At the first turning joint of a robot's wrist, a slim bearing must be held in its housing and shielded from paint and solvent. One part does both jobs.

The housing's end face is the datum; distances run outward.

- The bearing's outer ring, 140 mm inside and 146 outside, ends level with the datum.
- The housing is 164 mm across there. It has eight M3 threads on a 155 mm circle.
- A lip seal, 136 × 146 × 5 mm, runs on a 136 mm track that turns with the wrist. This part carries the seal.
- The turning half of the wrist begins at 10 mm and is 153 mm across.
- The bearing passes on a tilting moment of 85 N m at peaks.
- Nothing may stand out to catch cleaning cloths.
- Quantity: 300 a year.

Only 10 mm lie between the housing and the turning half. The ring is 8 mm thick, which leaves 2 mm free. From outside, a pocket 146 mm across and 5 deep takes the seal, and the 3 mm web behind it presses on the bearing.

To be sure that it clamps the bearing and not the housing, the inner land from 141 to 146 mm stands 0.1 mm proud of the rest. The tilting moment pulls at the screws like 4 × 85 / 0.155 = 2.2 kN. Eight M3 screws at about 1.3 kN each hold 10 kN.

The raised land leaves a gap of 0.1 mm all round between ring and housing, which the lip seal does not guard. Left open, it would let solvent creep in there and through the screw holes to the bearing's outer ring. So the housing's end face is coated with a solvent-resistant anaerobic flange sealant that fills 0.1 mm, all round and inside the screws too, before the ring goes on; none may get on the bearing. The sealant needs bare metal to set, and is slow on aluminium: both faces are kept free of paint, and the ring's is wiped with activator first.

The outside is 164 mm, flush with the housing, and the screw heads sink into 3.5 mm counterbores. These leave 1.5 mm of wall on either side, toward the seal and toward the rim, so there is no room for larger screws.

6061-T6 is light and turns cleanly. The ring is turned, then drilled and counterbored on a mill.

The part in CadQuery (millimetres):

```python
"""Roll ring. Clamps the first roll's bearing and holds its seal."""

import cadquery as cq

EDGE = 0.5  # lead-in chamfer
NIP = 0.1  # a retainer stands so far off its housing, and so clamps the bearing; flange sealant fills the gap
CLEAR = {3: 3.4, 4: 4.5, 5: 5.5, 6: 6.6, 8: 9, 10: 11, 12: 13.5, 16: 17.5, 20: 22}
WRIST_RING_D = 164
RACE, SEAL_W = 8, 5  # slim crossed roller bearings and lip seals
ROLL_BEARING = 130
ROLL_LAND = 136
ROLL_RING_PCD = 155

bore = (ROLL_LAND + 5) / 2
seal = (ROLL_LAND + 10) / 2
race = ROLL_BEARING / 2 + RACE
rim = WRIST_RING_D / 2
step = RACE - SEAL_W

ring = (
    cq.Workplane("XZ")
    .polyline([
        (bore, EDGE), (bore + EDGE, 0),
        (race, 0), (race + 0.5, NIP),
        (rim - EDGE, NIP), (rim, NIP + EDGE),
        (rim, RACE - EDGE), (rim - EDGE, RACE),
        (seal + EDGE, RACE), (seal, RACE - EDGE),
        (seal, step),
        (bore + EDGE, step), (bore, step - EDGE),
    ])
    .close()
    .revolve(360, (0, 0), (0, 1))
    .faces(">Z").workplane(origin=(0, 0, RACE))
    .polarArray(ROLL_RING_PCD / 2, 22.5, 360, 8)
    .cboreHole(CLEAR[3], 6, 3.5)
)

result = ring
```
